A spring mechanism sits between two plates; this is the one on the operator's side. Positions are (x, y) in mm from the housing's centre.

- Handle shaft at (0, 30), in a pressed-in bush 18 outside. A 300 N pull on the handle loads the bush with 640 N, the spring with a further 890 N.
- Spring pivot, 8 mm pin at (0, -86), pushed downward with 890 N.
- Small return pivot, 6 mm pin at (0, 88).
- Four pillars at (±42, ±62), with ends 8 in diameter and 3.5 long. M5 screws and washers clamp the plate to their shoulders.
- Nuts at (±48, ±84), far behind, must be reached with an M6 socket.
- Two M4 screws from a cover enter at (11.7, 41.7) and (-11.7, 18.3).
- An 8 mm locking bolt passes at (18, 30).
- The space inside the cover is 121 x 192. Four ribs in it, at y = ±62, leave 112.6 between left and right, and locate the cover on the plate's sides.
- Dry indoor air.

Everything here is a hole in the right place, so a flat plate of S355 is laser cut, and the seats for bush, pivots and pillars are reamed.

The thickness is 4 mm. It must exceed the pillars' 3.5 mm ends, or the screws would clamp the pillars and not the plate. It also gives the M4 threads more than five turns. The plate measures 112 x 188. Below the spring pivot 3.9 mm of steel remains, and 890 N shears it with 890 / (2 x 3.9 x 4) = 29 MPa, which is low for this steel.

The corners are cut away beyond x 38 and y 74. That leaves 10 mm round each nut's axis for the socket and keeps the pillars well inside. The locking bolt gets a 9 mm hole. Zinc protects the plate, with the fitted holes masked.

The part in CadQuery (millimetres):

```python
"""Front plate."""

from math import cos, radians, sin
import cadquery as cq

TIE_X = 48
TIE_Z = 84
SHAFT_Z = 30
PIVOT_Z = -86
PIN_D = 8
PLATE_W = 112
PLATE_H = 188
PLATE_T = 4
PILLAR_X = 42
PILLAR_Z = 62
BUSH_D = 18
RUN = 0.1
RETURN_Z = 88
RETURN_PIN = 6
COVER_SCREW_R = 16.5
LOCK_R = 18
LOCK_D = 8


def corners(x, y):
    return [(i * x, j * y) for i in (-1, 1) for j in (-1, 1)]


def polar(r, angle):
    return r * cos(radians(angle)), r * sin(radians(angle))


PILLARS = corners(PILLAR_X, PILLAR_Z)
COVER_SCREWS = [(x, SHAFT_Z + y) for x, y in (polar(COVER_SCREW_R, 45), polar(COVER_SCREW_R, 225))]
LOCK_HOLE = (LOCK_R, SHAFT_Z)


def frame_plate():
    return (
        cq.Workplane("XY")
        .box(PLATE_W, PLATE_H, PLATE_T, centered=(True, True, False))
        .faces(">Z")
        .workplane(origin=(0, 0, 0))
        .pushPoints([(0, SHAFT_Z)])
        .hole(BUSH_D)
        .pushPoints([(0, PIVOT_Z), *PILLARS])
        .hole(PIN_D + RUN)
        .pushPoints([(0, RETURN_Z)])
        .hole(RETURN_PIN + RUN)
    )


# a socket reaches the studs' nuts
socket_clearance = (
    cq.Workplane("XY")
    .pushPoints(corners(TIE_X + 10, TIE_Z + 10))
    .rect(40, 40)
    .extrude(PLATE_T)
    .edges("|Z")
    .fillet(10)
)

plate = (
    frame_plate()
    .cut(socket_clearance)
    .pushPoints(COVER_SCREWS)
    .hole(4)  # M4
    .pushPoints([LOCK_HOLE])
    .hole(LOCK_D + 1)
)

result = plate
```
